We need the door that closes the battery well in the underside of a small toy car; 200,000 a year. The well holds three AA cells, 69 g together.

Take the middle of the opening as datum, x across the car, y to the rear. The opening is 57.2 mm in x and 44.8 in y. Inside, lips stop the door 1.4 mm above the chassis's outer face, and the cells begin 0.35 mm higher.

At the rear edge a recess 8 mm wide and 1.4 deep runs back to y 29.7. In it, at y 26.6, is a boss for a 2.3 mm tapping screw, whose shank is waisted to 1.6 mm for 2.2 mm under the head.

At the front edge, two windows at x ±19, each 6.6 mm wide, open above the 1.4 mm floor and reach 2.7 mm forward.

Toy rules apply: a tool to open it, the screw stays with the door, and it stays shut in a drop. Only the screw's head may stand below the chassis.

One screw at the rear is enough if the front edge hooks in. The door is therefore a flat ABS plate, 56.6 by 44.2 mm, with 0.3 mm of gap all round. At 1.4 mm thick it fills the depth up to the lips and lies flush outside.

Two tabs, 6 mm wide, reach 2 mm over the chassis floor at the front. The door goes in tilted, tabs first, then swings shut. A tongue 7.4 mm wide covers the screw boss.

Its hole is 1.8 mm. The 1.6 mm waist turns freely in it, but the 2.3 mm thread, once driven through, cannot drop back out, so the screw stays with the door.

Injection moulding makes plate and tabs in one piece; the parting line steps up round the tabs, so no slide is needed. Three grooves, 0.3 mm deep, give a fingertip some grip.

CAD program (build123d, mm):

```python
"""Battery door, as it lies in the car: z points up, and the outer face is at z 5.6. The middle of the opening, the brief's datum, is at x 0, y 20."""

import math
from build123d import *

WALL = 1.4
PLAY = 0.2  # running fits of mouldings
FLOOR_Z = 5.6
WELL_X = 28.6
WELL_Y = (-2.4, 42.4)
HATCH_SCREW, HATCH_TAB_X = (0, 46.6), 19
WAIST_D = 1.6


def flat(axis, at):
    """The sketch plane across that axis: (y, z) for "x", (x, z) for "y" and (x, y) for "z"."""
    return {"x": Plane.YZ.offset(at), "y": Plane.XZ.offset(-at), "z": Plane.XY.offset(at)}[axis]


def outline(points, grow=0):
    """A face through corners (u, v), rounded corners (u, v, radius) and points [(u, v)] on an arc."""
    spots = [Vector(*(p[0] if isinstance(p, list) else p[:2])) for p in points]
    if sum(a.cross(b).Z for a, b in zip(spots, spots[1:] + spots)) < 0:
        points, spots = points[::-1], spots[::-1]
    runs = []
    for k, (p, at) in enumerate(zip(points, spots)):
        if len(p) == 3:
            a, b = (spots[k - 1] - at).normalized(), (spots[(k + 1) % len(spots)] - at).normalized()
            half = math.radians(a.get_angle(b)) / 2
            runs += [(at + a * p[2] / math.tan(half), False), (at + (a + b).normalized() * p[2] * (1 / math.sin(half) - 1), True), (at + b * p[2] / math.tan(half), False)]
        else:
            runs.append((at, isinstance(p, list)))
    edges = []
    for k, (at, on_arc) in enumerate(runs):
        after, arc_next = runs[(k + 1) % len(runs)]
        if on_arc:
            edges.append(Edge.make_three_point_arc(runs[k - 1][0], at, after))
        elif not arc_next:
            edges.append(Edge.make_line(at, after))
    wire = Wire(edges)
    return Face(wire.offset_2d(grow, kind=Kind.INTERSECTION) if grow else wire)


def prism(axis, points, start, end, draft=0, grow=0):
    """An outline extruded along an axis; with draft it narrows from start to end."""
    face = flat(axis, start) * outline(points, grow)
    way = Vector(*(end - start if a == axis else 0 for a in "xyz"))
    face = face if face.normal_at().dot(way) > 0 else -face
    return Solid.extrude_taper(face, way, draft) if draft else Solid.extrude(face, way)


def rod(axis, centre, d, start, end, draft=0):
    """A round boss or hole of diameter d at start; with draft it narrows toward end."""
    plane = Plane(flat(axis, start).from_local_coords(centre), z_dir=[end - start if a == axis else 0 for a in "xyz"])
    length = abs(end - start)
    return Solid.make_cone(d / 2, d / 2 - length * math.tan(math.radians(draft)), length, plane) if draft else Solid.make_cylinder(d / 2, length, plane)


def box(u0, u1, v0, v1, r=0):
    return [(u, v, r) if r else (u, v) for u, v in ((u0, v0), (u1, v0), (u1, v1), (u0, v1))]


def pair(*solids):
    return [*solids, *(s.mirror(Plane.YZ) for s in solids)]


top = FLOOR_Z + WALL
with BuildPart() as door:
    add(prism("z", box(-WELL_X + 0.3, WELL_X - 0.3, WELL_Y[0] + 0.3, WELL_Y[1] - 0.3, 0.8), FLOOR_Z, top))
    add(prism("z", box(-3.7, 3.7, 41, 49.4, 1), FLOOR_Z, top))
    y = WELL_Y[0]
    add(pair(prism("x", [(y - 2, top + 0.3), (y + 0.3, top + 0.1), (y + 0.4, top - 0.5), (y + 2.4, top - 0.5), (y + 1.6, top + 1.3), (y - 2, top + 1.3)], HATCH_TAB_X - 3, HATCH_TAB_X + 3)))
    add([rod("z", HATCH_SCREW, WAIST_D + PLAY, 0, 10), *(prism("z", box(-8, 8, y, y + 1), 0, FLOOR_Z + 0.3) for y in (32, 34.5, 37))], mode=Mode.SUBTRACT)

result = door.part
```
